Each side of the cockpit needs a fore-and-aft member that carries the wheel's upright at its front end. Distances run back from that end.

- 0: a 3 mm plate for the upright closes the end; the upright's centre is 23 mm ahead.
- 132: a crossbar joins from the inside with one horizontal M8 bolt.
- 178: a 20 × 20 mm brace comes down on top at 45°.
- 393: a frame beam passes underneath, with a vertical M8 bolt.
- 458: a seat bar lies on top, with a vertical M8 bolt. It presses down with up to 500 N, and its underside is 30 mm above the beam.
- 639: the member ends, closed by a plastic plug whose head takes the last 2 mm.

Push rods swing by, so stay within 15 mm of the centreline on the outside. The upright brings 100 N down. 600 a year, indoors.

Beam and seat bar fix the height at 30 mm, and the rods call for a narrow section. A 20 × 30 × 2 mm S235 tube, standing upright, fits both and keeps 5 mm inside the limit.

I size it as if it hung from the beam bolt alone, with no help from the crossbar. The moment is 100 N × 416 mm = 41.6 N m. The vertical 8.5 mm hole takes metal from the top and bottom walls and leaves a section modulus of about 900 mm³, so the stress is 46 MPa. The seat bar's 500 N × 65 mm makes less, 32.5 N m.

Nine horizontal holes lie at 32 mm pitch from 36 to 292 mm; the fourth takes the crossbar. They run at mid-height, where bending is low. Two vertical holes at 393 and 458 mm take beam and seat bar. The tube is 637 mm long with square ends, sawn and drilled in a jig.

The part in build123d (millimetres):

```python
"""Cockpit rail."""

import math
from collections import namedtuple
from build123d import *

def tan(angle):
    return math.tan(math.radians(angle))


TUBE = 20
WALL, TUBE_R = 2, 3
SHEET = 3
HOLE_M8 = 8.5
PLUG_HEAD = 2
SEAT_BARS = (-84, 216)
SIDE_Y, RAIL_H, RAIL_END = 258, 30, 97
RAIL_BOLT_X = -SIDE_Y * tan(30)
PITCH, RAIL_FIRST_HOLE, RAIL_HOLES = 32, -506, 9
UPRIGHT_X = -565
UPRIGHT_W = 40
UPRIGHT_REAR = UPRIGHT_X + UPRIGHT_W / 2
RAIL_FRONT = UPRIGHT_REAR + SHEET
Tube = namedtuple("Tube", "w h length start end holes mitre", defaults=(0, 0, (), 0))
Bore = namedtuple("Bore", "at along d depth")


def across_y(xs, d, w=TUBE):
    return [Bore((x, w / 2, 0), (0, -1, 0), d, w) for x in xs]


def across_z(xs, d, h=TUBE, y=0):
    return [Bore((x, y, h / 2), (0, 0, -1), d, h) for x in xs]


COCKPIT_RAIL = Tube(TUBE, RAIL_H, RAIL_END - PLUG_HEAD - RAIL_FRONT, holes=across_y([RAIL_FIRST_HOLE + k * PITCH - RAIL_FRONT for k in range(RAIL_HOLES)], HOLE_M8) + across_z([RAIL_BOLT_X - RAIL_FRONT, SEAT_BARS[0] - RAIL_FRONT], HOLE_M8, RAIL_H))
t = COCKPIT_RAIL

over = max(t.w, t.h)
with BuildPart() as part:
    with BuildSketch(Plane.YZ.offset(-over)):
        RectangleRounded(t.w, t.h, TUBE_R)
        RectangleRounded(t.w - 2 * WALL, t.h - 2 * WALL, TUBE_R - WALL, mode=Mode.SUBTRACT)
    extrude(amount=t.length + 2 * over)
    split(bisect_by=Plane((0, 0, 0), z_dir=(1, -tan(t.mitre), -tan(t.start))), keep=Keep.TOP)
    split(bisect_by=Plane((t.length, 0, 0), z_dir=(1, 0, -tan(t.end))), keep=Keep.BOTTOM)
    for bore in t.holes:
        with Locations(Plane(bore.at, z_dir=-Vector(bore.along))):
            Hole(bore.d / 2, bore.depth)

result = part.part
```
